This is the servo's backbone: gears above, motor and boards below. Heights are from the case's underside; x is from the body's centre.

- Covers meet it at 7.2 and 27.3. The body passes a 40.6 x 20.6 opening.
- Motor at x = 9.1: 17 across, 20 long, front face at 23, front boss 5 x 1.2, M1.6 threads at y = ±5.5. Its pinion reaches 27.2.
- Output bearing at x = -10: 6 bore, ring underside at 28.1, 240 N sideways. A 3.3 stem turns through its centre and hangs on top of the bearing's seat by barbs, 4.1 across, underside at 30.9.
- Bush at x = 1: 4 across, from 23.8 to 25.6. The first wheel, 13.9 across, runs on it.
- Far pin at x = 10.15: 1.99 across, foot at 29, about 65 N shared with the top cover. A hollow gear, 8.4 inside and 15.4 across its teeth, turns round its support from 27.05 to 31.3.
- Sensor board against 16.4, screws at x = -10, y = ±6.2, peg holes 1.3 across at x = -6.7, y = ±6.2.
- Main board, 1 thick, top at 10.5: from x = -18.7 to 0.2, 17.4 wide, with a transistor at its motor end. Its two far corners, beyond x = -15.35 and y = ±5.35, are cut out for the case screws. Posts on the bottom cover press it up against this part.
- Case screws, 2 mm, at (±17.55, ±7.55).

30,000 a year, dry indoor use.

One part must place three gear axes and a motor, with pockets on both sides. Injection moulding in PA6-GF30 gives all of that in one shot, and the glass fibre stiffens the bearing seats.

A 1.7 mm deck splits the part. The motor sits in a 17.5 mm pocket below it, centred by its front boss.

The far pin stands almost over the motor shaft, so it cannot reach the deck. A hood 7.6 mm across bridges the pinion and holds the pin over 2.1 mm. It clears the hollow gear by 0.4 mm a side and is cut away toward the first wheel.

The output bearing slides on a 5.99 mm boss. Under 240 N, 1.75 mm up, the boss sees about 23 MPa. Ribs 1.2 mm thick tie its 7.4 mm foot to the walls.

Posts hang down for the sensor board, with pegs beside the screws to centre it. A rim 0.8 mm high locates the top cover. The walls lean half a degree so that the part leaves the mould.

CAD program (build123d, mm):

```python
"""Middle case."""

import math
from build123d import *

CASE_L = 40.1
CASE_W = 20.1
CORNER_R = 1.2
DRAFT, BOSS_DRAFT = 0.5, 1
LOW_SEAM, TOP_SEAM = 7.2, 27.3
WALL = 1.1
FIT = 0.05  # play a side between the mouldings
SNUG, SLIP = 0.02, 0.01  # on the diameter: interference of a moulded seat, and play of what runs on a pin or slides on a boss
LEAD_IN, INNER_R = 0.3, 0.35
MESH_1 = (0.3, 9, 45, 1.0, 0.4, 0.06)  # motor to first gear, whose wheel drops in past the far pin's boss
MESH_2 = (0.3, 11, 50, 1.5, 0.4, 0.03)  # first to second gear
MESH_3 = (0.3, 12, 49, 2.0, 0.4, 0.02)  # second to third gear
MESH_4 = (0.4, 13, 42, 4.0, 0.4, 0.02)  # third gear to output
PINION_BACKLASH = 0.01  # the rest comes off the wheel's teeth


def centres(mesh):
    return mesh[0] * (mesh[1] + mesh[2]) / 2


OUTPUT_X = -10
CENTRE_X = OUTPUT_X + centres(MESH_4)
FAR_X = CENTRE_X + centres(MESH_3)
MOTOR_X = CENTRE_X + centres(MESH_1)
GEAR_ROOM_R, GEAR_ROOM_END = 8.95, 18.85
ROOM_CORNER_R = 0.4
SCREW_X, SCREW_Y = CASE_L / 2 - 2.5, CASE_W / 2 - 2.5
SCREWS = [(sx * SCREW_X, sy * SCREW_Y) for sx in (-1, 1) for sy in (-1, 1)]
SCREW_HOLE_D, PILOT_D, PILOT_EXTRA = 2.2, 1.7, 0.6
COLUMN_R = 2
DECK_UNDER, DECK_TOP = 23, 24.7
LIP_T, LIP_H = 0.8, 0.8  # rim that locates the top cover
WHEEL_PLAY = 0.2
PARTITION_T, BAY_END_X = 1, 3.3
GAP_W, GAP_H = 5, 2.2  # in the partition's foot, over the transistor at the main board's edge
HOOD_R, HOOD_UNDER, HOOD_T, HOOD_TOP = 3.8, 27.7, 1.2, 31.1  # carries the far pin over the motor pinion
PIN_BOSS_D = 3.8
FOOT_D = 7.4  # foot of the lower bearing's boss, on which its inner ring stands
BRACE_T, BRACE_PITCH, BRACE_TOP = 1.2, 3.6, 27.6  # tie that foot to the walls against 240 N at stall
RIB_W, RIB_Y = 1.2, 7.7  # ribs and posts that clamp the main board
RIB_XS = (-SCREW_X + COLUMN_R + RIB_W / 2 + FIT, -2.6)
FIRST_Z = 25.6
SECOND_Z = 27.05
GREASE_GAP, END_PLAY = 0.05, 0.25  # under each gear, and in all on each axis
TRAIN_TOP = 35.8
BORE_D, BORE_LEAD = 2, 0.15  # bore of the pinions and bushes, reamed to H6, and the chamfer where the pin enters
PIN_D = BORE_D - SLIP
FAR_PIN_L = 8.5
PIN_END_PLAY = 0.3
BUSH_D, BUSH_L, BUSH_PROUD, BUSH_BOSS_D = 4, 1.8, 0.2, 6
LOW_BUSH_Z, TOP_BUSH_Z = FIRST_Z - BUSH_L, TRAIN_TOP - GREASE_GAP + END_PLAY
FAR_PIN_Z = TOP_BUSH_Z + BUSH_L - PIN_END_PLAY - FAR_PIN_L
LOWER_BEARING = (6, 13, 3.5, 1)  # 618/6: 240 N at stall, of a static rating of 440
LOWER_BEARING_Z = 28.1
BEARING_BOSS_TOP = 30.8
STEM_HOLE_D = 3.6
BOARD_T = 1
SENSOR_TOP = 16.4
SENSOR_SCREWS, SENSOR_SCREW_L, POST_D = [(0, -6.2), (0, 6.2)], 7, 4
PEG_D, PEG_H, PEG_X, PEG_POST_D = 1.2, 1.5, 3.3, 2.2  # two pegs beside the screws centre the board, one way round only
MAIN_Z = 9.5
MOTOR_POCKET_D = 17.5
MOTOR_POCKET_L = 18.7
MOTOR_BOSS_D = 5
MOTOR_SCREWS = [(0, -5.5), (0, 5.5)]
MOTOR_HOLE_D = 1.8
SPOT_FACE_D = 3.5
SPOT_FACE_Z = 24.25
ON_BASE = (Align.CENTER, Align.CENTER, Align.MIN)


def level(z):
    return Plane.XY.offset(z)


def tan(degrees):
    return math.tan(math.radians(degrees))


def tip_d(module, teeth, shift, *_):
    return module * (teeth + 2 + 2 * shift)


def wheel_of(mesh):
    return mesh[0], mesh[2], -mesh[4], round(mesh[5] - PINION_BACKLASH, 2)


def half_section(points):
    """The face that is revolved about z, from (radius, height) corners."""
    with BuildSketch(Plane.XZ, mode=Mode.PRIVATE) as section:
        with BuildLine():
            Polyline(points, close=True)
        make_face()
    return section.sketch


def corner_blocks(places, radius):
    """Blocks that fill the case's corners, round about each screw on the inner side."""
    size = 12
    with BuildSketch(mode=Mode.PRIVATE) as blocks:
        with Locations([(x + math.copysign(size / 2 - radius, x), y + math.copysign(size / 2 - radius, y)) for x, y in places]):
            RectangleRounded(size, size, radius)
    return blocks.sketch


def gear_room_plan(inset=0):
    """Inside of the top cover: round about the output wheel, with screw columns at the far end."""
    with BuildSketch(mode=Mode.PRIVATE) as plan:
        with Locations((OUTPUT_X, 0)):
            Circle(GEAR_ROOM_R - inset)
            Rectangle(GEAR_ROOM_END - inset - OUTPUT_X, 2 * (GEAR_ROOM_R - inset), align=(Align.MIN, Align.CENTER))
        add(corner_blocks(SCREWS[2:], COLUMN_R + inset), mode=Mode.SUBTRACT)
        offset(amount=-ROOM_CORNER_R, kind=Kind.INTERSECTION)
        offset(amount=ROOM_CORNER_R)
    return plan.sketch


def motor_pocket_plan(inset=0):
    with BuildSketch(mode=Mode.PRIVATE) as plan:
        with Locations((MOTOR_X + (MOTOR_POCKET_L - MOTOR_POCKET_D) / 2, 0)):
            SlotOverall(MOTOR_POCKET_L - 2 * inset, MOTOR_POCKET_D - 2 * inset)
    return plan.sketch


def bay_plan(end_x, inset=0, motor=True):
    """Inside of the case at the lower seam: the board bay as far as end_x, and the motor pocket."""
    with BuildSketch(mode=Mode.PRIVATE) as plan:
        start = -CASE_L / 2 + WALL + inset
        with Locations((start, 0)):
            Rectangle(end_x - start, CASE_W - 2 * (WALL + inset), align=(Align.MIN, Align.CENTER))
        add(corner_blocks(SCREWS[:2], COLUMN_R + inset), mode=Mode.SUBTRACT)
        if motor:
            add(motor_pocket_plan(inset))
    return plan.sketch


def rib_plan(xs, outer_y, width, inner_y=RIB_Y):
    """Pairs of ribs on the side walls."""
    with BuildSketch(mode=Mode.PRIVATE) as plan:
        with Locations([(x, side * (inner_y + outer_y) / 2) for x in xs for side in (-1, 1)]):
            Rectangle(width, outer_y - inner_y)
    return plan.sketch


def pocket(plan, mouth, floor, draft):
    """A drafted room with a rounded floor edge."""
    with BuildPart(mode=Mode.PRIVATE) as room:
        with BuildSketch(level(mouth)):
            add(plan)
        extrude(amount=floor - mouth, taper=draft)
        fillet(min(room.faces(), key=lambda face: abs(face.center().Z - floor)).edges(), INNER_R)
    return room.part


def seat(d, mouth, floor, lead_in=LEAD_IN):
    """Half section of a blind round seat with a lead-in at its mouth."""
    way = math.copysign(1, floor - mouth)
    return [(0, mouth), (d / 2 + lead_in, mouth), (d / 2, mouth + way * lead_in), (d / 2, floor), (0, floor)]


def turned(points, x=0, y=0):
    """A round solid from its half section, upright at x, y."""
    with BuildPart(mode=Mode.PRIVATE) as solid:
        revolve(half_section(points), Axis.Z)
    return Pos(x, y) * solid.part


def pinion_pocket():
    """Half section of the room for the motor's front boss and pinion."""
    r = MOTOR_BOSS_D / 2 + FIT
    return [(0, DECK_UNDER), (r + LEAD_IN, DECK_UNDER), (r, DECK_UNDER + LEAD_IN), (r - 0.07, HOOD_UNDER), (0, HOOD_UNDER)]


ledge = MAIN_Z + BOARD_T
first_r, second_r = (tip_d(*wheel_of(mesh)) / 2 + WHEEL_PLAY for mesh in (MESH_1, MESH_2))
with BuildPart() as case:
    with BuildSketch(level(LOW_SEAM)):
        RectangleRounded(CASE_L, CASE_W, CORNER_R)
    extrude(amount=TOP_SEAM - LOW_SEAM, taper=DRAFT)
    # Locating rim and gear well
    with BuildSketch(level(TOP_SEAM)):
        add(gear_room_plan(FIT))
    extrude(amount=LIP_H, taper=3)
    add(pocket(gear_room_plan(FIT + LIP_T), TOP_SEAM + LIP_H, DECK_TOP, BOSS_DRAFT), mode=Mode.SUBTRACT)
    with BuildSketch(level(SECOND_Z - 2 * WHEEL_PLAY)):
        with Locations((FAR_X, 0)):
            Circle(second_r)
    extrude(amount=MESH_2[3], taper=-BOSS_DRAFT, mode=Mode.SUBTRACT)
    # Boss for the lower bearing, braced to the walls
    boss_top, boss_r = BEARING_BOSS_TOP, (LOWER_BEARING[0] - SLIP) / 2
    with BuildSketch(level(DECK_TOP)):
        with Locations((OUTPUT_X, 0)):
            with GridLocations(BRACE_PITCH, 0, 2, 1):
                Rectangle(BRACE_T, CASE_W)
            Rectangle(CASE_W, BRACE_T, align=(Align.MAX, Align.CENTER))
            Circle(GEAR_ROOM_R - LIP_T / 2, mode=Mode.INTERSECT)
    extrude(amount=BRACE_TOP - DECK_TOP, taper=BOSS_DRAFT)
    foot_r = FOOT_D / 2 + (LOWER_BEARING_Z - DECK_TOP) * tan(DRAFT)
    add(turned([(0, DECK_TOP), (foot_r, DECK_TOP), (FOOT_D / 2, LOWER_BEARING_Z), (boss_r, LOWER_BEARING_Z), (boss_r, boss_top - LEAD_IN), (boss_r - LEAD_IN, boss_top), (0, boss_top)], OUTPUT_X))
    # Hub for the centre pin's bush
    with BuildSketch(level(DECK_TOP)):
        with Locations((CENTRE_X, 0)):
            Circle(BUSH_BOSS_D / 2)
    extrude(amount=FIRST_Z - BUSH_PROUD - DECK_TOP, taper=BOSS_DRAFT)
    add(turned(seat(BUSH_D, FIRST_Z - BUSH_PROUD, LOW_BUSH_Z, LEAD_IN / 2), CENTRE_X), mode=Mode.SUBTRACT)
    # Hood over the motor pinion; it stands clear of the first wheel and is open toward it
    with BuildSketch(level(DECK_TOP)):
        with Locations((FAR_X, 0)):
            Circle(HOOD_R)
        with Locations((CENTRE_X, 0)):
            Circle(first_r, mode=Mode.SUBTRACT)
    extrude(amount=HOOD_UNDER + HOOD_T - DECK_TOP, taper=DRAFT)
    with BuildSketch(level(HOOD_UNDER + HOOD_T)):
        with Locations((FAR_X, 0)):
            Circle(PIN_BOSS_D / 2)
    extrude(amount=HOOD_TOP - HOOD_UNDER - HOOD_T, taper=DRAFT)
    add(turned(seat(PIN_D - SNUG, HOOD_TOP, FAR_PIN_Z, BORE_LEAD), FAR_X), mode=Mode.SUBTRACT)
    # Board bay, partition, ribs and motor pocket
    add(pocket(bay_plan(BAY_END_X, motor=False), LOW_SEAM, DECK_UNDER, DRAFT), mode=Mode.SUBTRACT)
    with BuildSketch(level(DECK_UNDER + LEAD_IN)):
        with Locations((MOTOR_X, 0)):
            Circle(MOTOR_POCKET_D / 2 + PARTITION_T + 0.1)
        add(rib_plan(RIB_XS, CASE_W / 2, RIB_W + 0.4))
        Rectangle(CASE_L - WALL, CASE_W - WALL, mode=Mode.INTERSECT)
    extrude(amount=ledge - DECK_UNDER - LEAD_IN, taper=DRAFT)
    with BuildSketch(level(ledge)):
        with Locations((MOTOR_X - MOTOR_POCKET_D / 2, 0)):
            Rectangle(4 * PARTITION_T, GAP_W)
    extrude(amount=GAP_H, taper=BOSS_DRAFT, mode=Mode.SUBTRACT)
    add(pocket(motor_pocket_plan(), LOW_SEAM, DECK_UNDER, DRAFT), mode=Mode.SUBTRACT)
    # Posts and pegs for the sensor board, tied to the side walls
    for x, y in SENSOR_SCREWS:
        with BuildSketch(level(DECK_UNDER)):
            with Locations((OUTPUT_X + x, y)):
                Circle(POST_D / 2 + 0.05)
                Rectangle(POST_D / 2, CASE_W / 2 - WALL / 2 - abs(y), align=(Align.CENTER, Align.MIN if y > 0 else Align.MAX))
                Rectangle(PEG_X, RIB_W, align=(Align.MIN, Align.CENTER))
            with Locations((OUTPUT_X + PEG_X, y)):
                Circle(PEG_POST_D / 2)
        extrude(amount=SENSOR_TOP - DECK_UNDER, taper=DRAFT)
        tip = SENSOR_TOP - PEG_H
        add(turned([(0, SENSOR_TOP), (PEG_D / 2, SENSOR_TOP), (PEG_D / 2, tip + LEAD_IN), (PEG_D / 2 - LEAD_IN, tip), (0, tip)], OUTPUT_X + PEG_X, y))
        add(turned(seat(PILOT_D, SENSOR_TOP, SENSOR_TOP - BOARD_T + SENSOR_SCREW_L + PILOT_EXTRA, LEAD_IN / 2), OUTPUT_X + x, y), mode=Mode.SUBTRACT)
    # Holes through the deck
    add(turned(pinion_pocket(), MOTOR_X), mode=Mode.SUBTRACT)
    with BuildSketch(level(DECK_UNDER)):
        with Locations((OUTPUT_X, 0)):
            Circle(STEM_HOLE_D / 2)
        with Locations([(MOTOR_X + x, y) for x, y in MOTOR_SCREWS]):
            Circle(MOTOR_HOLE_D / 2)
    extrude(amount=boss_top - DECK_UNDER, taper=DRAFT, mode=Mode.SUBTRACT)
    with Locations((OUTPUT_X, 0, DECK_UNDER)):
        Cone(STEM_HOLE_D / 2 + LEAD_IN, STEM_HOLE_D / 2 - LEAD_IN, 2 * LEAD_IN, align=ON_BASE, mode=Mode.SUBTRACT)
    with Locations([(MOTOR_X + x, y, SPOT_FACE_Z) for x, y in MOTOR_SCREWS]):
        Cylinder(SPOT_FACE_D / 2, DECK_TOP - SPOT_FACE_Z, align=ON_BASE, mode=Mode.SUBTRACT)
    waist = SCREW_HOLE_D / 2  # the screw holes widen both ways from the ledge's level
    for x, y in SCREWS:
        add(turned([(0, LOW_SEAM), (waist + (ledge - LOW_SEAM) * tan(DRAFT), LOW_SEAM), (waist, ledge), (waist + (TOP_SEAM - ledge) * tan(DRAFT), TOP_SEAM), (0, TOP_SEAM)], x, y), mode=Mode.SUBTRACT)

result = case.part
```
